Below a slewing column on a rail car, two upright walls stand 1020 apart and hold up the 40 mm plate to which the column's foot is bolted. Each fits between two cross walls whose faces are 969 apart, and between the floor and that plate, 548 above it. With the lid swung out to the side, the column brings a moment of 84 kN m and 62 kN of weight. A motor cable of 16 and a sensor lead of 8 enter the well through one of the walls at mid-length, 310 above the floor. The shop needs 20 a year.

The moment acts as a push on one wall and a pull on the other: 84/1.02 = 82 kN, plus half the weight, so 113 kN at most if the cross walls give no help.

A plain 16 mm plate of S355, laser-cut and welded on all four edges, carries that easily. Its top edge is 919 long between the cut corners, so the stress is 8 MPa. As a strut 548 high with free sides it would buckle only near 160 MPa, so it needs no stiffeners.

All four corners are cut 25 to clear the welds where the other plates meet. The cables pass through a hole of 100 in line with the column's axis, 2.5 off the wall's middle, large enough to feed them with their connectors off and to spare for one more. An edge strip, pushed on before they are drawn in, keeps them off the cut edge.

The model, in FreeCAD:

```python
"""Well wall, drawn lying flat: x runs along the car from its middle, and y is the height, with the floor at 690."""

import FreeCAD as App
import Part
from FreeCAD import Vector

LENGTH = 5900
AXLE_X = 1950
SIDES = (-1, 1)
SKIN_T = 12
WEB_T = 16
SNIPE = 25  # cut corner that clears a weld
FLOOR_Z = 690
ROOF_Z = 1290
WALL_Z1 = ROOF_Z - SKIN_T
REAR_OUTRIGGER_X = 1380
VENT_D = 100
DECK_L = 3640
DECK_X = (DECK_L - LENGTH) / 2
CELL_PITCH = 2470
CELL_X = [DECK_X + s * CELL_PITCH / 2 for s in SIDES]
WHEEL_BAY = -CELL_X[0] - AXLE_X  # from an axle to the diaphragm on each side of its wheel
OUTRIGGER_X = (WHEEL_BAY - AXLE_X, REAR_OUTRIGGER_X)
WALL_X = (OUTRIGGER_X[1], -CELL_X[0])  # cross walls of the rear body
COLUMN_X = 1870
COLUMN_SEAT_T = 40
WELL_PORT_Z = 1000


def holes(d, points):
    """Round holes through the plate; a tapped one has its thread's diameter."""
    return [Part.makeCylinder(d / 2, WEB_T, Vector(x, y, 0)) for x, y in points]


def sniped(x0, x1, y0, y1):
    """A rectangle with its corners cut."""
    points = [(x0 + SNIPE, y0), (x1 - SNIPE, y0), (x1, y0 + SNIPE), (x1, y1 - SNIPE), (x1 - SNIPE, y1), (x0 + SNIPE, y1), (x0, y1 - SNIPE), (x0, y0 + SNIPE)]
    return Part.Face(Part.makePolygon([Vector(x, y, 0) for x, y in points + points[:1]]))


wall = sniped(WALL_X[0] + WEB_T / 2, WALL_X[1] - WEB_T / 2, FLOOR_Z, WALL_Z1 - COLUMN_SEAT_T).extrude(Vector(0, 0, WEB_T))
wall = wall.cut(holes(VENT_D, [(COLUMN_X, WELL_PORT_Z)]))

result = wall
Part.show(result)
```
